- Job: the nine keys of a garden robot's control panel, and the seal that keeps rain and hose water out of the key openings.
- Datum: centre of the key field, on the upper face of the circuit board.
- Board below: nine push switches about 5 mm tall, at (0, 0), (±14, 0), (0, ±14) and (±12, ±28).
- Panel above: 2.4 mm thick, underside at 7.0 mm.
- Panel openings: a round one of 13.6 mm in the middle; four ring sectors between radii 9.2 and 19.8 mm, parted by 2.4 mm webs on the diagonals; four corner openings of 15.6 × 16.6 mm centred at (±12, ±27), cut back to a radius of 22.7 mm.
- Ribs under the panel locate the part, with inner faces at x = ±23 and y = ±38.
- The board is screwed up against the panel.
- Outdoors, wet fingers, 60,000 a year.

One sheet that closes all nine openings needs no seal per key, so keys and seal are a single pressed silicone part. Silicone stays soft in the cold and stands sun and water.

The mat is a shallow tray, 46 × 76 mm, standing on the board with its open side down. Its roof is 1.4 mm thick, thin enough to flex under a finger. The corner keys set the length of the hollow: if it were 70 mm, their outer edges, at y = ±35, would stand on the inner faces of the end walls, where no roof is left to flex, and they would press stiffly. It is 73 mm long, which gives them about 1.4 mm of free roof there, as at their sides. A lip 0.8 mm wide and 0.8 mm high runs round the top. Free height is 7.8 mm in a gap of 7.0 mm, so screwing up the board squeezes the lip against the panel.

The keys fill the openings with 0.3 mm of play all round and rise 4.2 mm from the roof, which would leave them 1.8 mm above the panel if the roof stayed at its free height. Under each key a 4 mm pip ends 5.25 mm above the board. That is about 0.25 mm short of a 5 mm switch before the mat is squeezed. But the walls give more than the lip as the board is screwed up. Per mm of length, the lip's stiffness is 0.8 / 0.8 = 1 times the modulus of the silicone, and that of the walls, 1.5 to 2 mm thick and 7 mm high, only 0.21 to 0.29 times. So the walls take about 0.65 of the 0.8 mm, and the roof sinks by as much.

The pips would therefore press about 0.4 mm onto switches 5 mm tall. So the board's designer is asked for switches 4.3 mm tall, and the mat is drawn for these. The pips end about 0.3 mm above them, and clear them even if the walls take the whole 0.8 mm (5.25 - 0.8 = 4.45 mm). The keys stand about 1.15 mm above the panel; with a rise of 3.6 mm it would be only 0.55 mm. It must still be tested that every switch stays free.

CAD program (build123d, mm):

```python
"""Keymat. The brief's datum lies at (-26, 0, 190.6) in this program."""

import math
from build123d import *

THIN = 2.4
DRAFT = 1
CONSOLE = 200
KEYS_X = -26
KEY_STEP = 14
CORNER_KEYS = (12, 28)
PCB = 1.6
KEY_BOARD = ((-3, 0), 189, (112, 78), [(-51, 16), (4.5, 31), (51, 31)])


def taper(x, y, tip, root, d, draft=DRAFT):
    """A drafted boss or core pin, d across at its tip."""
    h = abs(root - tip)
    return Solid.make_cone(d / 2, d / 2 + h * math.tan(math.radians(draft)), h, Plane((x, y, tip), z_dir=(0, 0, root - tip)))


def drafted(face, height, draft=1.5, edge=0.0):
    """A face drawn up or down with draft, and rounded at its far end."""
    solid = Solid.extrude_taper(face if face.normal_at().Z * height > 0 else -face, (0, 0, height), draft)
    return solid.fillet(edge, solid.edges().group_by(Axis.Z)[-1 if height > 0 else 0]) if edge else solid


def key_places():
    arrows = [(KEYS_X + p.position.X, p.position.Y) for p in PolarLocations(KEY_STEP, 4).local_locations]
    return [(KEYS_X, 0), *arrows, *((KEYS_X + a * CORNER_KEYS[0], b * CORNER_KEYS[1]) for a in (1, -1) for b in (1, -1))]


def key_faces(gap, z):
    """Nine keys: confirm, four arrows round it, and power, start, menu and mode in the corners."""
    with BuildSketch(Plane((KEYS_X, 0, z))) as keys:
        with GridLocations(2 * CORNER_KEYS[0], 2 * CORNER_KEYS[1] - 2, 2, 2):
            RectangleRounded(15 + 2 * gap, 16 + 2 * gap, 2 + gap)
        Circle(KEY_STEP + 9 - gap, mode=Mode.SUBTRACT)
        Circle(KEY_STEP + 5.5 + gap)
        Circle(KEY_STEP - 4.5 - gap, mode=Mode.SUBTRACT)
        for angle in (45, -45):
            Rectangle(2 * KEY_STEP + 14, 3 - 2 * gap, rotation=angle, mode=Mode.SUBTRACT)
        Circle(6.5 + gap)
    return keys.sketch.faces()


def rounded(a, b, r):
    face = Face.make_rect(a, b)
    return face.fillet_2d(r, face.vertices())


low, high = KEY_BOARD[1] + PCB, CONSOLE - THIN
with BuildPart() as mat:
    add(drafted(Pos(KEYS_X, 0, low) * rounded(46, 76, 6), high - low, DRAFT))
    add(drafted(Pos(KEYS_X, 0, low) * rounded(42, 73, 4), high - low - 1.4, DRAFT), mode=Mode.SUBTRACT)  # leaves free roof all round the corner keys
    add([Solid.extrude(f, (0, 0, THIN + 1.8)) for f in key_faces(0, high)])  # the roof sinks about 0.65 when the board is screwed up
    add(Pos(KEYS_X, 0, high) * Solid.extrude(Face(rounded(45.2, 75.2, 5.6).outer_wire(), [rounded(43.6, 73.6, 4.8).outer_wire()]), (0, 0, 0.8)))  # the board squeezes this lip against the panel
    add([taper(x, y, low + 5.25, high - 1, 4) for x, y in key_places()])  # pips over the switches, which must be 4.3 tall

result = mat.part
```
